To pump a Dunlop valve, a sprung clip presses this part on the valve's 5.2 mm threaded tip, where it must centre the tip and seal up to 5 bar. It sits in a plastic cup, 10 mm in bore and 6 mm deep; from the cup's floor, taken as datum, a brass spigot with a 3 mm air bore rises 2 mm, 4.6 mm across with a 5.4 mm barb over its last 0.8 mm. The spring gives about 23 N, the valve may enter slightly askew as the clip closes, and 100,000 a year must work from −10 to +40 °C.

Sealing on a threaded tip calls for a soft face with firm backing. I compression mould the seat in NBR, parted at its face.

- **Outside 10.4 mm, 6 mm thick.** It is lightly squeezed in the 10 mm cup and fills its depth.
- **Back recess.** At 4.4 mm across and 2 mm deep it stretches over the spigot and its barb, so the seat stays in and air can't get behind it.
- **Web.** One millimetre of rubber lies between the spigot's end and the valve's tip, with a 2.6 mm air hole. The brass backs it, so it is pinched rather than bent.
- **Socket.** It opens to about 7.1 mm at the face and narrows to 5 mm, which guides a skewed tip and grips its 5.2 mm thread.

At 5 bar the air pushes back with 0.5 × 21.2 = 10.6 N, less than half the spring's force.

CAD program (FreeCAD, mm):

```python
"""Clip seat. Stretched over the nipple's spigot; its socket centres and grips the 5V2 tip of a Dunlop valve, which seals on the web."""

from math import radians, tan
import FreeCAD as App
import Part
from FreeCAD import Vector

SPIGOT_D = 4.6
SPIGOT_L = 2
SEAT_D, SEAT_T, SEAT_BORE, TIP_BORE, TIP_L = 10.4, 6, 2.6, 5, 3

spigot_r = (SPIGOT_D - 0.2) / 2
mouth_r = TIP_BORE / 2 + TIP_L / 2 * tan(radians(35))

# Half section, x outward and z up the axis
section = [
    (spigot_r, 0),
    (SEAT_D / 2, 0),
    (SEAT_D / 2, SEAT_T),
    (mouth_r, SEAT_T),
    (TIP_BORE / 2, SEAT_T - TIP_L / 2),
    (TIP_BORE / 2, SEAT_T - TIP_L),
    (SEAT_BORE / 2, SEAT_T - TIP_L),
    (SEAT_BORE / 2, SPIGOT_L),
    (spigot_r, SPIGOT_L),
]
profile = Part.makePolygon([Vector(x, 0, z) for x, z in section + section[:1]])
seat = Part.Face(profile).revolve(Vector(0, 0, 0), Vector(0, 0, 1), 360)

result = seat
Part.show(result)
```
